Please design the link between shoulder and elbow of a small robot, 4,000 a year. Origin: middle of the shoulder axis, which is x; the elbow axis is at z = 270.

- Shoulder reducer, its only support: body 86 across, screw heads out to 105 as far as x = −58. Output face at −84: 58 across, 3 mm proud of the body, eight M8 on 42, 5 mm dowel at radius 24.
- Elbow reducer seats at x = −55: pilot 48 × 4, six M4 on 71. Its 8 mm input shaft leaves toward −x through a bearing 8 × 16 × 5 and a seal 8 × 12 × 3.
- Elbow motor: 40 square, 129 long, from x = −68 toward +x at z = 127.5; slide plate with four M4, 58 × 28.
- A second cheek bolts on at x = 42, z = 127.5: four M6, 59 × 32, two 5 mm dowels.
- Shoulder head (radius 64.5) and elbow (46.5) turn between x = ±54.
- Shoulder stop pads: x = −48, radius 71, for ±111°.
- Shoulder head's zero notch: in its face at x = −54, toward +y, 2 wide, from radius 58 outward.
- A 1:1 belt joins motor and elbow shaft outside the cheek. Its cover seats at x = −68: four M3, at y = ±48, z = 50 and y = ±38, z = 246.

Peak side bending: 204 N m.

With all the load entering on one side, this becomes a cheek with a hub, and a hollow bridge that reaches across to the second cheek. One A356 gravity die casting does it: the bridge's 46 × 50 mm motor bay is a sand core, and all seats are milled from two sides.

Side bending sizes the cheek. Just below the bridge it is 116 mm wide and 12 thick; plain, that gives 204,000 × 6 / 16,700 = 73 MPa. Two ribs on the outer face, 23 mm high and about 12 wide there, cut this to about 30 MPa. They run from the hub past the bridge and taper out near the elbow.

The hub stands out to x = −92, so 8 mm of metal lies under the M8 heads. A stepped well behind it clears the reducer and its screws. A 14 mm wide lug inside the cheek meets the stop pads. Bearing and seal share one bore line at the elbow.

The model, in build123d:

```python
"""Upper arm."""

from dataclasses import dataclass
from functools import cache
from math import acos, atan2, cos, hypot, pi, radians, sin, tan
from build123d import *

WAYS = {"+X": Vector(1, 0, 0), "-X": Vector(-1, 0, 0), "+Y": Vector(0, 1, 0), "-Y": Vector(0, -1, 0), "+Z": Vector(0, 0, 1), "-Z": Vector(0, 0, -1)}
PITCH = {3: 0.5, 4: 0.7, 5: 0.8, 6: 1, 8: 1.25, 10: 1.5}
CLEAR = {3: 3.4, 4: 4.5, 5: 5.5, 6: 6.6, 8: 9}


def on(way, level, a=0, b=0):
    """The plane that faces `way` at `level`, with its origin at the two other coordinates."""
    origin = {"X": (level, a, b), "Y": (a, level, b), "Z": (a, b, level)}[way[1]]
    return Plane(origin, x_dir=(0, 1, 0) if way[1] == "X" else (1, 0, 0), z_dir=WAYS[way])


def polar(r, angle, centre=(0, 0)):
    return centre[0] + r * cos(radians(angle)), centre[1] + r * sin(radians(angle))


def circle_of(d, count, start=0, centre=(0, 0)):
    return [polar(d / 2, start + 360 * k / count, centre) for k in range(count)]


def corners(a, b, centre=(0, 0)):
    return [(centre[0] + i * a / 2, centre[1] + j * b / 2) for i, j in ((-1, -1), (1, -1), (1, 1), (-1, 1))]


@dataclass
class Holes:
    """A pattern of like holes in the face that looks `way` at `level`."""
    way: str
    level: float
    at: list
    d: float
    depth: float
    kind: str = "drill"  # drill, tap, ream or spot (flat bottom)
    blind: bool = False
    counterbore: tuple = None
    countersink: float = 0
    tilt: float = 0  # of the whole pattern about x

    @property
    def drill_d(self):
        return round({"tap": self.d - PITCH.get(self.d, 0), "ream": self.d - 0.2}.get(self.kind, self.d), 2)

    @property
    def drill_depth(self):
        return self.depth + self.blind * {"tap": 2.5 * PITCH.get(self.d, 0), "ream": 1}.get(self.kind, 0)

    def places(self, lift=0):
        return [Rot(self.tilt, 0, 0) * on(self.way, self.level, *p).offset(lift).location for p in self.at]


@dataclass
class Bore:
    """A machined round recess; `fit` has it fine-bored to IT7, `lead` is the chamfer at its mouth."""
    way: str
    level: float
    d: float
    depth: float
    at: tuple = (0, 0)
    fit: bool = False
    lead: float = 0


@dataclass
class Notch:
    """A zero mark in a joint's face, from radius `r` out through the rim. At zero a gauge blade slips into it and into its mate across the joint."""
    way: str
    level: float
    angle: float
    r: float
    rim: float
    depth: float = 3
    at: tuple = (0, 0)
    width: float = 2

    @property
    def ends(self):
        return [polar(r, self.angle, self.at) for r in (self.rim + 2 * self.width, self.r + self.width / 2)]


@dataclass
class Key:
    """A parallel key to DIN 6885 A, with the depths of its seat in the shaft and of its way in the hub."""
    size: float
    long: float
    seat: float
    way: float

    @property
    def name(self):
        return f"Key {self.size}x{self.size}x{self.long}"

    def floor(self, shaft_d, tip):
        """The plane of its seat on a shaft along z that ends at `tip`."""
        return Plane((shaft_d / 2 - self.seat, 0, tip - KEY_END - self.long / 2), x_dir=(0, 0, 1), z_dir=(1, 0, 0))


@dataclass
class Belt:
    """An HTD 3M stage of 1:1 with keyed pulleys."""
    length: float
    teeth: int
    wide: float
    key: Key
    recess: tuple = None  # in the driven pulley: diameter, depth

    @property
    def centres(self):
        return (self.length - self.teeth * BELT_PITCH) / 2

    @property
    def pulley_d(self):
        return round(self.teeth * BELT_PITCH / pi - 0.76, 1)

    @property
    def pulley_w(self):
        return self.wide + 3


@dataclass
class Reducer:
    """A strain-wave unit with its crossed roller bearing: output face on z = 0, input toward -z."""
    flange_d: float
    body_d: float
    out_d: float
    pilot_d: float
    cam_d: float
    step: float
    front: float
    back: float
    length: float
    out_t: float
    hub: tuple  # wave generator's hub: diameter, from, to, and the floor of its bore, on which the shaft's end bears
    bolts: tuple  # thread, circle, count, first angle
    out_bolts: tuple
    cord: float  # O-ring round the input pilot
    pin: tuple  # dowel in the output: diameter, length, depth of its hole, place
    centre: float = 0  # H7 bore through the output

    @property
    def bolt_at(self):
        return circle_of(*self.bolts[1:])

    @property
    def out_at(self):
        return circle_of(*self.out_bolts[1:])

    def pin_hole(self, way, level, depth, blind=False):
        """The hole by which the output's dowel clocks a link."""
        return Holes(way, level, [self.pin[3]], self.pin[0], depth, "ream", blind)


ARM_L = 270
STOCK, DRAFT, LEAD = 2.5, 1.2, 0.5  # machining stock, die draft, lead-in chamfer
SIZE_25 = Reducer(107, 86, 58, 67, 60, 3, 31, 41, 46, 16, (26, 24, 37, 28), (5, 96, 10, 90), (8, 42, 8, 22.5), 1.5, (5, 12, 6, (24, 0)))
SIZE_17 = Reducer(79, 63, 38, 48, 41, 2, 25, 33, 37, 13, (20, 17.5, 29, 20), (4, 71, 6, 30), (5, 27, 6, 0), 1, (5, 12, 6, (0, 13.5)), 13)
KEY_3_LONG = Key(3, 10, 1.8, 1.4)
KEY_END = 1
B688 = (8, 16, 5)
SEAL_8 = (8, 12, 3)
BELT_PITCH = 3
ELBOW_BELT = Belt(405, 40, 9, KEY_3_LONG)
ADAPTER_D = SIZE_25.flange_d
HEAD_R = 64.5
HEAD_HALF = 54
SHOULDER_X = -84  # output face of the shoulder reducer
SHOULDER_ZERO = Notch("-X", -HEAD_HALF, 0, 58, HEAD_R)
LUG_W, LUG_Z, LUG_X = 14, HEAD_R + 2, -44
ARM_ENDS = [(0, 0, 64), (0, ARM_L, 47)]
PAD_X, CHEEK_IN, CHEEK_OUT, CHEEK_EDGE = 55, 56, 68, 4
PADS = [(0, 0, 59), (0, ARM_L, 42)]
BRIDGE, BRIDGE_R, BRIDGE_END, BRIDGE_ROOM = (76, 64), 10, 42, (46, 50)
BRIDGE_Z = ARM_L - ELBOW_BELT.centres
HUB_X, HUB_R = SHOULDER_X - 8, (57.5, 47)
RIB_PLAN = [(24, 20), (39.5, 20), (39.5, 58, 30), (50, 92, 30), (44, 222, 3), (37.5, 222, 3), (37.5, 97, 30), (24, 72, 20)]  # y, z, corner radius
RIB_SIDE = [(0, 23), (100, 23), (160, 19), (225, STOCK)]  # z, height over the cover face
RIB_ROOT, RIB_BLEND, RIB_STOCK = 3, 9, 2.2
ARM_COVER_SCREWS = [(-48, 50), (48, 50), (-38, 246), (38, 246)]
SLIDE_SCREWS = corners(58, 28)
ARM_CUP = Bore("+X", -PAD_X, ADAPTER_D + 1, 5, lead=LEAD)
ARM_WELL = Bore("+X", -PAD_X - ARM_CUP.depth, SIZE_25.body_d + 4, -SHOULDER_X - 2 - PAD_X - ARM_CUP.depth)
ARM_PILOT = Bore("+X", SHOULDER_X + 2, SIZE_25.out_d, 2, fit=True, lead=LEAD)
ARM_HUB_BOLTS = Holes("-X", HUB_X, SIZE_25.out_at, CLEAR[8], SHOULDER_X - HUB_X)
ARM_CLOCK = SIZE_25.pin_hole("-X", HUB_X, ARM_HUB_BOLTS.depth)
ARM_ZERO = Notch("+X", -PAD_X, SHOULDER_ZERO.angle, SHOULDER_ZERO.r - 1, ARM_ENDS[0][2], 5)
ARM_ELBOW_PILOT = Bore("+X", -PAD_X, SIZE_17.pilot_d, 4.5, (0, ARM_L), True, 0.3)
ARM_BEARING = Bore("+X", -PAD_X - ARM_ELBOW_PILOT.depth, B688[1], B688[2], (0, ARM_L), True, 0.3)
ARM_SEAL = Bore("-X", -CHEEK_OUT, SEAL_8[1], CHEEK_OUT + ARM_BEARING.level - B688[2], (0, ARM_L), True, 0.3)
ARM_ELBOW_TAPS = Holes("+X", -PAD_X, [(y, z + ARM_L) for y, z in SIZE_17.bolt_at], 4, CHEEK_OUT - PAD_X, "tap")
ARM_SLIDE_TAPS = Holes("-X", -CHEEK_OUT, [(y, z + BRIDGE_Z) for y, z in SLIDE_SCREWS], 4, 10, "tap", True)
ARM_COVER_TAPS = Holes("-X", -CHEEK_OUT, ARM_COVER_SCREWS, 3, 7, "tap", True)
BRIDGE_BOLTS, BRIDGE_PINS = corners(59, 32, (0, BRIDGE_Z)), circle_of(59, 2, 0, (0, BRIDGE_Z))
ARM_BRIDGE_TAPS = Holes("+X", BRIDGE_END, BRIDGE_BOLTS, 6, 14, "tap", True)
ARM_BRIDGE_PINS = Holes("+X", BRIDGE_END, BRIDGE_PINS, 5, 6, "ream", True)


def hull(plane, circles, inset=0):
    """The sketch that a string stretched round circles (a, b, radius) encloses; they are listed anticlockwise."""
    rounds = [(Vector(a, b), r - inset) for a, b, r in circles]
    normals = [atan2((q - p).Y, (q - p).X) - acos((r - s) / (q - p).length) for (p, r), (q, s) in zip(rounds, rounds[1:] + rounds[:1])]

    def rim(k, angle):
        centre, r = rounds[k % len(rounds)]
        return centre + Vector(cos(angle), sin(angle)) * r

    with BuildSketch(plane) as sketch:
        with BuildLine():
            for k, leave in enumerate(normals):
                come = normals[k - 1]
                ThreePointArc(rim(k, come), rim(k, come + (leave - come) % (2 * pi) / 2), rim(k, leave))
                Line(rim(k, leave), rim(k + 1, leave))
        make_face()
    return sketch.sketch


def oblong(plane, a, b, r=0):
    with BuildSketch(plane) as sketch:
        RectangleRounded(a, b, r) if r else Rectangle(a, b)
    return sketch.sketch


def spoke(plane, angle, start, end, wide, r):
    """A rounded bar that points away from the plane's origin, between two radii."""
    with BuildSketch(plane) as sketch:
        with PolarLocations((start + end) / 2, 1, angle):
            RectangleRounded(end - start, wide, r)
    return sketch.sketch


def discs(plane, d, at=((0, 0),)):
    with BuildSketch(plane) as sketch:
        with Locations(*at):
            Circle(d / 2)
    return sketch.sketch


def outline(plane, points):
    """A polygon; a third number at a corner is its radius."""
    with BuildSketch(plane) as sketch:
        with BuildLine():
            Polyline([p[:2] for p in points], close=True)
        make_face()
        for a, b, r in (p for p in points if len(p) == 3):
            fillet(sketch.vertices().sort_by_distance((a, b, 0))[0], r)
    return sketch.sketch


def spin(points, plane=Plane.XY, mode=Mode.ADD):
    """Revolves (radius, height) corners about a plane's normal."""
    half = Plane(plane.origin, x_dir=plane.x_dir, z_dir=-plane.y_dir)
    revolve(outline(half, points), Axis(plane.origin, plane.z_dir), mode=mode)


def drill(*patterns):
    """Cuts hole patterns; threads stand at their major diameter."""
    for h in patterns:
        r, core = h.d / 2, h.drill_d / 2
        mouth = [(r, 0)]
        if h.counterbore:
            mouth = [(h.counterbore[0] / 2, 0), (h.counterbore[0] / 2, -h.counterbore[1]), (r, -h.counterbore[1])]
        if h.countersink:
            mouth = [(h.countersink / 2, 0), (r, r - h.countersink / 2)]
        floor = [(0, -h.depth)]
        if h.blind:
            floor = [(core, -h.depth), (core, -h.drill_depth)] * (core < r) + [(0, -h.drill_depth - core * tan(radians(20)))]
        with BuildPart(mode=Mode.PRIVATE) as tool:
            spin([(0, 0), *mouth, (r, -h.depth), *floor])
        with Locations(*h.places()):
            add(tool.part, mode=Mode.SUBTRACT)


def bore(*bores):
    for b in bores:
        mouth = [(b.d / 2 + b.lead, 0), (b.d / 2, -b.lead)] if b.lead else [(b.d / 2, 0)]
        spin([(0, 0), *mouth, (b.d / 2, -b.depth), (0, -b.depth)], on(b.way, b.level, *b.at), Mode.SUBTRACT)


def notch(*marks):
    for n in marks:
        plane = on(n.way, n.level)
        outer, inner = (plane.to_local_coords(on(n.way, n.level, *p).origin) for p in n.ends)
        with BuildSketch(plane) as sketch:
            SlotCenterPoint((outer + inner) / 2, inner, n.width)
        extrude(sketch.sketch, n.depth, dir=-plane.z_dir, mode=Mode.SUBTRACT)


def face_off(way, level, a=0, b=0, size=(900, 900)):
    """Takes a casting's stock off down to a face."""
    extrude(oblong(on(way, level, a, b), *size), 12, mode=Mode.SUBTRACT)


def cut(sketch, amount, **how):
    extrude(sketch, amount, mode=Mode.SUBTRACT, **how)


def edges_at(part, axis, level):
    return [e for e in part.edges() if all(abs((e @ t).dot(axis.direction) - level) < 1e-3 for t in (0, 0.5, 1))]


def cheek(side, bridge_end, grow):
    """A cheek of the upper arm with its joint pads and its share of the bridge."""
    inward, thick = (-side, 0, 0), CHEEK_OUT + STOCK - CHEEK_IN
    with BuildPart() as plate:
        extrude(hull(on("+X", side * (CHEEK_OUT + STOCK)), ARM_ENDS), thick, dir=inward, taper=DRAFT)
        fillet(edges_at(plate, Axis.X, side * CHEEK_IN), CHEEK_EDGE)
        way = "-X" if side > 0 else "+X"
        extrude(oblong(on(way, side * CHEEK_IN, 0, BRIDGE_Z), BRIDGE[0] + 2 * grow, BRIDGE[1] + 2 * grow, BRIDGE_R + grow), abs(bridge_end - side * CHEEK_IN), taper=DRAFT)
        fillet([e for e in edges_at(plate, Axis.X, side * CHEEK_IN) if abs(e.center().Y) < 40 and abs(e.center().Z - BRIDGE_Z) < 40], 7)
        for y, z, r in PADS:
            extrude(discs(on(way, side * CHEEK_IN, y, z), 2 * r), CHEEK_IN - PAD_X + STOCK, taper=3)
    return plate.part


def rib_plan(plane, side, stock=0):
    plan = outline(plane, [(side * y, *rest) for y, *rest in RIB_PLAN[::side]])
    return Face(plan.wire().offset_2d(stock)) if stock else plan


def arm_ribs():
    """As cast: with stock and draft on their flanks."""
    top = RIB_SIDE[0][1] + 1
    with BuildPart() as ribs:
        for side in (-1, 1):
            loft([rib_plan(on("+X", -CHEEK_OUT - high), side, RIB_STOCK - high * tan(radians(DRAFT))) for high in (0, top)], ruled=True)
        flank = [(-CHEEK_OUT, 0), *((-CHEEK_OUT - high, z) for z, high in RIB_SIDE), (-CHEEK_OUT, RIB_SIDE[-1][0])]
        extrude(outline(on("-Y", 0), flank), HEAD_R, both=True, mode=Mode.INTERSECT)
    return ribs.part


def arm_face_stock():
    """What the mill takes off the cover face: all but the hub and its ribs."""
    face, high = on("+X", -CHEEK_OUT), 2 * STOCK - CHEEK_OUT - HUB_X
    with BuildPart() as stock:
        extrude(oblong(face, 200, 800), -high)
        for plan in (discs(face, 2 * HUB_R[0]), rib_plan(face, -1), rib_plan(face, 1)):
            cut(plan, high, dir=(-1, 0, 0))
        fillet([e for e in stock.edges().filter_by(Axis.X) if abs(hypot(e.center().Y, e.center().Z) - HUB_R[0]) < 0.01 and e.center().Z > 1], RIB_BLEND)
    return stock.part


@cache
def upper_arm_skin():
    foot, well = HUB_R[0] + RIB_STOCK, PAD_X + ARM_PILOT.level + 2
    with BuildPart() as skin:
        add(cheek(-1, BRIDGE_END + STOCK, 0))
        spin([(0, CHEEK_OUT), (foot, CHEEK_OUT), (foot, CHEEK_OUT + STOCK), (HUB_R[1], STOCK - HUB_X), (0, STOCK - HUB_X)], on("-X", 0))
        add(arm_ribs())
        extrude(spoke(on("+X", -CHEEK_IN), 90, LUG_Z, BRIDGE_Z, LUG_W, 3), CHEEK_IN + LUG_X, taper=DRAFT)
        spin([(0, 4), (ARM_CUP.d / 2 - 2, 4), (ARM_CUP.d / 2 - 3, 2 - ARM_CUP.depth), (ARM_WELL.d / 2 - 2, 2 - ARM_CUP.depth), (ARM_WELL.d / 2 - 3, well, 3), (0, well)],
             on("+X", -PAD_X), Mode.SUBTRACT)
    return skin.part


@cache
def upper_arm_room():
    """The bay of the elbow motor, through the bridge"""
    with BuildPart() as room:
        extrude(oblong(on("+X", -CHEEK_OUT - STOCK, 0, BRIDGE_Z), *BRIDGE_ROOM, 5), CHEEK_OUT + BRIDGE_END + 2 * STOCK)
    return room.part


def way(place, direction=(0, 0, 1)):
    return [round(v, 4) + 0.0 for v in (place * Pos(direction)).position - place.position]


with BuildPart() as arm:
    add(upper_arm_skin())
    add(upper_arm_room(), mode=Mode.SUBTRACT)
    with BuildPart(mode=Mode.SUBTRACT) as stock:
        add(arm_face_stock())
        fillet(stock.faces().sort_by(Axis.X)[-1].inner_wires()[0].edges(), RIB_ROOT)
    face_off("-X", HUB_X)
    face_off("+X", BRIDGE_END)
    for y, z, r in PADS:
        face_off("+X", -PAD_X, y, z, (2 * r + 4,) * 2)
    bore(ARM_CUP, ARM_WELL, ARM_PILOT, ARM_ELBOW_PILOT, ARM_BEARING, ARM_SEAL)
    drill(ARM_HUB_BOLTS, ARM_ELBOW_TAPS, ARM_SLIDE_TAPS, ARM_COVER_TAPS, ARM_BRIDGE_TAPS, ARM_BRIDGE_PINS, ARM_CLOCK)
    notch(ARM_ZERO)

result = arm.part
```
